Design the shoulder link of a robot arm; 200 a year. It turns on an upright axis Z and carries a drive on a level axis X. The datum is where they cross.

Below, it fits over a torque sensor's 100 mm rim, from 181 to 164 mm under the datum. The rim has twelve radial M4 threads, 176.25 mm under the datum, and a 4 mm pin there that stands out 4.5 mm toward +Y, midway between two threads. A rubber band needs a 116 mm seat from 181.5 to 170.5 mm under the datum. A 4 mm wide nub inside the band reaches 1 mm into the seat, over the pin.

The drive's 107 mm flange rests at x = -23, facing +X, with eight M4 screws and a 3 mm dowel on a 99 mm circle. The dowel is at the bottom; the screws lie 15° to either side of the bottom, the top and the two sides. Its 90 mm body and plugs reach x = -99. The next link runs past a 120 mm face at x = 19.

A domed cover with a 111.6 mm lip closes the rear at x = -76, on three M3 screws, evenly spaced on a 103 mm circle with one at the top.

Peak moment is 182 Nm. Cables pass inside. IP54.

Two round ends at right angles, with a clear way for cables between them, call for a hollow casting: A356, sand cast on one core, with seats milled afterwards.

A round neck rises from the band and flares smoothly into a barrel across the arm. The wall is 4 mm. At the neck's narrowest part, an oval of about 74 × 115 mm just below the barrel, 182 Nm gives 182,000 / 27,000 = 7 MPa, so casting sets the wall and not strength.

The lower end is thickened and bored to 100 mm for the sensor's rim. Twelve countersunk holes keep the screw heads below the band's seat. A 4.02 mm slot, open at the end, slides over the pin and sets the link's angle.

In the barrel, a 10 mm ledge bored to 90 mm carries the drive. The rear rim is bored to 112 mm for the cover's lip, and three lugs inside it take the cover's screws, so nothing stands out from the barrel.

The model, in build123d:

```python
"""Link 1."""

import math
from dataclasses import dataclass
from functools import cache
from build123d import *

SHOULDER_HEIGHT = 341.5
UPPER_ARM = 394
FOREARM = 366
POSE = (24, 25, 3, 61, -58, 101, 27)
BASE_HEIGHT = 159
PITCH_FACE = 19  # from the arm's centre plane to the running gap of axes 2, 4 and 6
ROLL_FACE = {3: 224, 5: 194, 7: 174}  # from the pitch axis before to the running gap
WALL = 4
CAST_STOCK = 2
LEAD_IN = 0.5
CLOSE = 0.02
CLEARANCE = {2.5: 2.9, 3: 3.4, 4: 4.5, 5: 5.5, 6: 6.6, 8: 9}
SINK = 2.24  # ISO 10642: head over thread diameter
SINK_BELOW = 0.3


@dataclass(frozen=True)
class Size:
    """One size of joint."""

    name: int
    shell: float  # across the links
    band: float  # from the running gap to the far edge of the rubber band
    disc: float  # torque disc: rim, bore of the rim, outside of the windows, hub, spoke width, screw circle
    rim_bore: float
    window: float
    hub: float
    spoke: float
    hub_circle: float
    hub_screw: tuple
    rim_screw: tuple
    rim_pin: tuple
    flange: float  # gear: flange, screw circle, output bearing, toothed ring, flexible cup
    circle: float
    mount_screw: tuple
    tie_screw: tuple
    nose: float
    nose_length: float
    spline_length: float
    cup: float
    stator: float  # motor: outside, rotor, length of the iron
    rotor: float
    stack: float
    journal: float  # rotor shaft; outside of its bearings and its seal
    bearing: float
    brake: float
    lining: float
    brake_length: float
    brake_screw: tuple
    ledge: float  # thickness of the ledge in the link
    motor: tuple  # rated and peak torque, peak current; at full speed each winding gives under 40 V
    holding: float  # torque of the brake: over 1.5 times the load, and under the gear's repeated peak

    housing = property(lambda s: s.stator + 5)
    pilot = property(lambda s: s.cup + 14)
    skirt = property(lambda s: s.shell - 2 * BAND_SEAT)
    brake_circle = property(lambda s: s.brake - 8)
    z_rim_screw = property(lambda s: s.band / 2 + 0.25)
    z_slot = property(lambda s: s.z_rim_screw + s.rim_pin[0] / 2 + 0.5)
    z_spline = property(lambda s: Z_OUTPUT - 1 - s.nose_length)
    z_gear = property(lambda s: s.z_spline - s.spline_length)
    z_flange = property(lambda s: s.z_gear - SHIELD_PLATE)
    z_ledge = property(lambda s: s.z_flange - HOUSING_FLANGE)
    z_stack = property(lambda s: s.z_flange - BEARING_WIDTH - 1.5)
    z_stack_end = property(lambda s: s.z_stack - s.stack)
    z_floor = property(lambda s: s.z_stack_end - END_TURN - 1)
    z_back = property(lambda s: s.z_floor - HOUSING_FLOOR)
    z_brake = property(lambda s: s.z_back - s.brake_length)
    z_shaft_end = property(lambda s: s.z_brake - SHAFT_END)
    z_board = property(lambda s: s.z_brake - BOARD_STUD)


LARGE = Size(25, shell=120, band=12, disc=100, rim_bore=88, window=81, hub=62, spoke=12, hub_circle=44, hub_screw=(6, 12), rim_screw=(4, 14), rim_pin=(4, 10),
             flange=107, circle=99, mount_screw=(4, 30), tie_screw=(3, 20), nose=86, nose_length=33, spline_length=12, cup=62,
             stator=85, rotor=52, stack=13, journal=25, bearing=37, brake=82, lining=64, brake_length=15, brake_screw=(3, 16), ledge=10,
             motor=(1.4, 1.9, 15), holding=1.6)
MEDIUM = Size(20, shell=114, band=12, disc=96, rim_bore=82, window=77, hub=56, spoke=10, hub_circle=38, hub_screw=(6, 12), rim_screw=(4, 14), rim_pin=(4, 10),
              flange=93, circle=84, mount_screw=(4, 25), tie_screw=(3, 18), nose=72, nose_length=27, spline_length=10, cup=50,
              stator=70, rotor=42, stack=10, journal=20, bearing=32, brake=70, lining=50, brake_length=11, brake_screw=(3, 12), ledge=8,
              motor=(0.75, 1.1, 9), holding=0.9)
SMALL = Size(17, shell=90, band=10, disc=76, rim_bore=65, window=61, hub=42, spoke=8, hub_circle=29, hub_screw=(4, 12), rim_screw=(3, 10), rim_pin=(3, 8),
             flange=79, circle=72, mount_screw=(3, 25), tie_screw=(3, 18), nose=63, nose_length=26, spline_length=10, cup=42,
             stator=60, rotor=36, stack=8, journal=20, bearing=32, brake=62, lining=42, brake_length=11, brake_screw=(3, 12), ledge=8,
             motor=(0.35, 0.5, 5), holding=0.35)
SIZE = {1: LARGE, 2: LARGE, 3: MEDIUM, 4: MEDIUM, 5: SMALL, 6: SMALL, 7: SMALL}
GAP = 1
BAND_SEAT = 2
Z_OUTPUT = 12.5
DISC_WEB = 6
Z_WEB = Z_OUTPUT + DISC_WEB
RIM_PIN_ANGLE = 90
SHIELD_PLATE = 3.5
HOUSING_FLANGE = 5
HOUSING_FLOOR = 6
BEARING_WIDTH = 7
END_TURN = 5
SHAFT_END = 2
DOWEL_TIGHT = 2.98
BOARD_STUD = 13
MOUNT_ANGLES = [a for a in range(15, 360, 30) if a % 90 != 45]
RIM_ANGLES = range(15, 360, 30)
NECK = {
    1: [(-170.5, -60, 60, 60, 0), (-150, -60, 60, 60, 0), (-122, -58, 60, 58, 0.1), (-98, -56, 38, 57, 0.55),
        (-78, -56, 15, 61, 0.9), (-64, -62, 12, 74, 1), (-56, -75, 16, 90, 1), (-44, -70, 13, 66, 1), (-2, -50, 0, 26, 0)],
    3: [(-158, -57, 57, 57, 0), (-142, -57, 57, 57, 0), (-112, -55, 57, 55, 0.1), (-91, -52, 37, 54, 0.55),
        (-74, -51, 15, 58, 0.9), (-61, -55, 12, 70, 1), (-53, -66, 16, 85, 1), (-42, -62, 13, 63, 1), (-2, -46, 0, 24, 0)],
    5: [(-162, -45, 45, 45, 0), (-140, -45, 45, 45, 0), (-106, -44, 45, 44, 0.1), (-80, -43, 32, 43, 0.6),
        (-62, -45, 15, 46, 0.9), (-49, -53, 12, 56, 1), (-41, -68, 16, 67, 1), (-32, -62, 13, 48, 1), (-2, -46, 0, 18, 0)],
}
BARREL = {1: (59, -76, -116), 3: (56, -66, -99), 5: (44, -70, -98)}  # radius at the cap, x of the cap's seam, x of its crown
CAP_LIP = 4.5
LUG = 7
LUG_LENGTH = 8
LUG_INSET = 7.5
CAP_ANGLES = (60, 180, 300)


def polar(d, angles, z=0):
    """Places on a circle of diameter d."""
    return [Rot(0, 0, a) * Pos(d / 2, 0, z) for a in angles]


def radial(r, angles, z=0):
    """Places on a cylinder of radius r, with Z pointing outward."""
    return [Rot(0, 0, a) * Pos(r, 0, z) * Rot(0, 90, 0) for a in angles]


def corners(profile):
    """The (radius, z) corners of a profile of (diameter, z) or (diameter, z, chamfer)."""
    points = [Vector(p[0] / 2, p[1]) for p in profile]
    out = []
    for k, (p, given) in enumerate(zip(points, profile)):
        neighbours = (points[k - 1], points[(k + 1) % len(points)])
        out += [p + (n - p).normalized() * given[2] for n in neighbours] if len(given) > 2 else [p]
    return [(round(p.X, 4), round(p.Y, 4)) for p in out]


def half_section(*profile):
    """The sketch of a piece that is revolved about Z."""
    with BuildSketch(Plane.XZ) as sketch:
        Polygon(*corners(profile), align=None)
    return sketch.sketch


def turned(*profile):
    """A revolved body that shapes a larger piece."""
    with BuildPart() as body:
        revolve(half_section(*profile), Axis.Z)
    return body.part


def drilled(places, d, depth, sink=0, recess=None):
    """Holes that go down from their places, with a countersink or a counterbore (diameter, depth)."""
    mouth = [(sink, 4), (sink, 0), (d, (d - sink) / 2)] if sink else [(recess[0], 40), (recess[0], -recess[1]), (d, -recess[1])] if recess else [(d, 0)]
    tool = turned((0, mouth[0][1]), *mouth, (d, -depth), (0, -depth))
    return [place * tool for place in places]


def from_below(places):
    return [place * Rot(180, 0, 0) for place in places]


def faired(rows):
    """Four times as many rows, on the smooth curve that the given rows span."""
    mix = lambda a, b: tuple((u + v) / 2 for u, v in zip(a, b))
    for _ in range(2):
        middles = [mix(a, b) for a, b in zip(rows, rows[1:])]
        kept = [rows[0], *(mix(row, mix(a, b)) for a, row, b in zip(middles, rows[1:], middles[1:]))]
        rows = [row for pair in zip(kept, middles) for row in pair] + [rows[-1]]
    return rows


def half_rib(px, pz, qx, qz, half, widest, n_in, n_out, wrap=0):
    """Points of the +Y half of a section from its inner point p to its outer point q; n = 2 is an ellipse."""
    points = []
    for k in range(17):
        c, s = math.cos(k * math.pi / 16), math.sin(k * math.pi / 16)
        n, reach = (n_in, widest) if c > 0 else (n_out, 1 - widest)
        f = (abs(c) ** n + abs(s) ** n) ** (-1 / n)
        u, w, bend = widest - c * f * reach, half * s * f, wrap / abs(pz)
        y, lift = (math.sin(w * bend) / bend, (1 - math.cos(w * bend)) / bend) if wrap else (w, 0)
        points.append(Vector(px + (qx - px) * u, y, pz + (qz - pz) * u + lift))
    return points


def flowing(rows, wall=0):
    """A smooth body through the rows, symmetric about XZ; with a wall, the room inside it."""
    grid = [half_rib(*row) for row in faired(rows)]

    def inward(i, k):
        rib = grid[i]
        across = rib[k + 1] - rib[k - 1] if 0 < k < 16 else Vector(0, 1 if k == 0 else -1, 0)
        along = grid[i + 1][k] - grid[i - 1][k] if 0 < i < len(grid) - 1 else (rib[16] - rib[0]).cross(Vector(0, -1, 0))
        return along.cross(across).normalized()

    ribs = []
    for i, rib in enumerate(grid):
        points = [p + inward(i, k) * wall for k, p in enumerate(rib)]
        ribs.append(Edge.make_spline(points, [(0, points[1].Y, 0), (0, -points[-2].Y, 0)], parameters=list(range(17)), scale=False))
    side = Shell.make_loft([Wire([rib]) for rib in ribs]).face()
    ends = [Face(Wire([rib, rib.mirror(Plane.XZ)])) for rib in (ribs[0], ribs[-1])]
    return Solid(Shell([side, side.mirror(Plane.XZ), *ends])).fix()


ON_PITCH_AXIS = Pos(PITCH_FACE, 0, 0) * Rot(0, 90, 0)
SEAT = {1: Pos(0, 0, BASE_HEIGHT), **{k: ON_PITCH_AXIS for k in (2, 4, 6)}, **{k: Pos(0, 0, z) for k, z in ROLL_FACE.items()}}  # in the link before
SPAN = {1: SHOULDER_HEIGHT, 3: UPPER_ARM, 5: FOREARM}
SKIRT = {**{k: Pos(0, 0, SEAT[k].position.Z - z) for k, z in SPAN.items()}, **{k: ON_PITCH_AXIS for k in (2, 4, 6)}, 7: Location()}  # in the link after


def rim_angles(k):
    """The screws round a link's skirt; a pad has none where one of the joint's two necks stands in the driver's way."""
    return [a for a in RIM_ANGLES if k % 2 or min(abs(a - 180), abs((a + POSE[k - 1] + 180) % 360 - 180)) > 30]


def ledge_ring(s):
    """The ring that carries a drive, as cast."""
    front, back = s.z_ledge + CAST_STOCK, s.z_ledge - s.ledge
    return turned((s.housing - 2 * CAST_STOCK, front - 0.5), (s.shell - 12, front), (s.shell - 3, front + 4),
                  (s.shell - 3, back - 5), (s.shell - 12, back - 0.5), (s.housing - 2 * CAST_STOCK, back))


def skirt_ring(s):
    """The thick end that takes a torque disc, as cast."""
    return turned((s.disc - 5, 0), (s.shell - 3, 0), (s.shell - 3, Z_WEB + 8), (s.disc - 5, Z_WEB + 3))


def skirt(s):
    return turned((0, GAP), (s.skirt, GAP, LEAD_IN), (s.skirt, s.band), (0, s.band))


def seat_cuts(s):
    """Counterbore, H7 pilot, tapped holes and dowel hole for a drive."""
    bore = turned((0, 1), (s.flange + 1, 1), (s.flange + 1, s.z_ledge), (s.housing, s.z_ledge, LEAD_IN),
                  (s.housing, s.z_ledge - s.ledge - 1), (0, s.z_ledge - s.ledge - 1))
    return [bore, *drilled(polar(s.circle, MOUNT_ANGLES, s.z_ledge), s.mount_screw[0], s.ledge + 2),
            *drilled(polar(s.circle, [0], s.z_ledge), DOWEL_TIGHT, s.ledge + 2)]


def skirt_slot(s):
    """Takes the torque disc's pin, which clocks the link, and the band's nub."""
    with BuildPart() as slot:
        with Locations(polar((s.disc + s.skirt) / 2, [RIM_PIN_ANGLE])):
            Box((s.skirt - s.disc) / 2 + 2, s.rim_pin[0] + CLOSE, s.z_slot, align=(Align.CENTER, Align.CENTER, Align.MIN))
    return slot.part


def skirt_cuts(k):
    """H7 bore for the torque disc, its slot, and the countersunk holes round it."""
    s, d = SIZE[k], SIZE[k].rim_screw[0]
    bore = turned((0, 0), (s.disc + 2 * LEAD_IN, 0), (s.disc + 2 * LEAD_IN, GAP), (s.disc, GAP + LEAD_IN),
                  (s.disc, Z_WEB), (s.disc - 5, Z_WEB), (s.disc - 5, Z_WEB + 1), (0, Z_WEB + 1))
    holes = drilled(radial(s.skirt / 2 - SINK_BELOW, rim_angles(k), s.z_rim_screw), CLEARANCE[d], (s.skirt - s.disc) / 2 + 1, sink=SINK * d)
    return [bore, skirt_slot(s), *holes]


@cache
def barrel_skin(k, wall=0):
    """Link 1, 3 or 5 from its band to the cap's seam; with a wall, the room inside it."""
    s, (r, seam, _) = SIZE[k + 1], BARREL[k]
    z, past = seam - PITCH_FACE, 1 if wall else 0
    barrel = turned((0, past), (s.shell - 2 * wall, past), (2 * (r - wall), z - past), (0, z - past))
    *rows, flare, inside, end = NECK[k]
    rows += [(inside[0], rows[-1][1] - 2, rows[-1][2], 0.9 * inside[3], 0.8), end] if wall else [flare, inside, end]
    neck = flowing([(x1, z_, x0, z_, half, 0.5, 2, 2, wrap) for z_, x0, x1, half, wrap in rows], wall)
    return neck + SEAT[k + 1] * barrel


def cap_ring(k):
    """The rim that takes a cap's lip, as cast."""
    bore, seam = cap_bore(k) - 2 * CAST_STOCK, BARREL[k][1] - PITCH_FACE
    return turned((bore, seam - 2), (cap_bore(k) + 2, seam - 2), (cap_bore(k) + 2, seam + CAP_LIP + 10), (bore, seam + CAP_LIP + 1))


def lug_circle(k):
    return 2 * (BARREL[k][0] - LUG_INSET)


def lugs(k):
    """The three lugs for a cap's screws; they run out to the wall along the core's draw."""
    r, seam, _ = BARREL[k]
    with BuildPart() as body:
        with BuildSketch(Plane.XY.offset(seam - PITCH_FACE + CAP_LIP - CAST_STOCK)):
            for place in polar(lug_circle(k), CAP_ANGLES):
                at = place.position
                out = Vector(0, math.copysign(1, at.Y)) if abs(at.Y) > 1 else at.normalized()
                SlotArc(Edge.make_line(at, at + out * 12), LUG)
            Circle(r - 1, mode=Mode.INTERSECT)
        extrude(amount=LUG_LENGTH + CAST_STOCK)
    return body.part


@cache
def barrel_room(k):
    """What the sand core leaves free in link 1, 3 or 5."""
    return barrel_skin(k, WALL) - [SKIRT[k] * skirt_ring(SIZE[k]), *(SEAT[k + 1] * part for part in (ledge_ring(SIZE[k + 1]), cap_ring(k), lugs(k)))]


def cap_bore(k):
    return 2 * (BARREL[k][0] - WALL) + 2


@cache
def make_barrel_link(k):
    """Links 1, 3 and 5: sand cast on one core."""
    seam = BARREL[k][1] - PITCH_FACE
    cap_seat = turned((0, seam - 1), (cap_bore(k) + 2 * LEAD_IN, seam - 1), (cap_bore(k) + 2 * LEAD_IN, seam),
                      (cap_bore(k), seam + LEAD_IN), (cap_bore(k), seam + CAP_LIP), (0, seam + CAP_LIP))
    cap_holes = drilled(from_below(polar(lug_circle(k), CAP_ANGLES, seam + CAP_LIP)), 3, LUG_LENGTH + 0.5)
    with BuildPart() as link:
        add([barrel_skin(k), SKIRT[k] * skirt(SIZE[k])])
        add(barrel_room(k), mode=Mode.SUBTRACT)
        add([SKIRT[k] * cut for cut in skirt_cuts(k)], mode=Mode.SUBTRACT)
        add([SEAT[k + 1] * cut for cut in (*seat_cuts(SIZE[k + 1]), cap_seat, *cap_holes)], mode=Mode.SUBTRACT)
    return link.part


result = make_barrel_link(1)
```
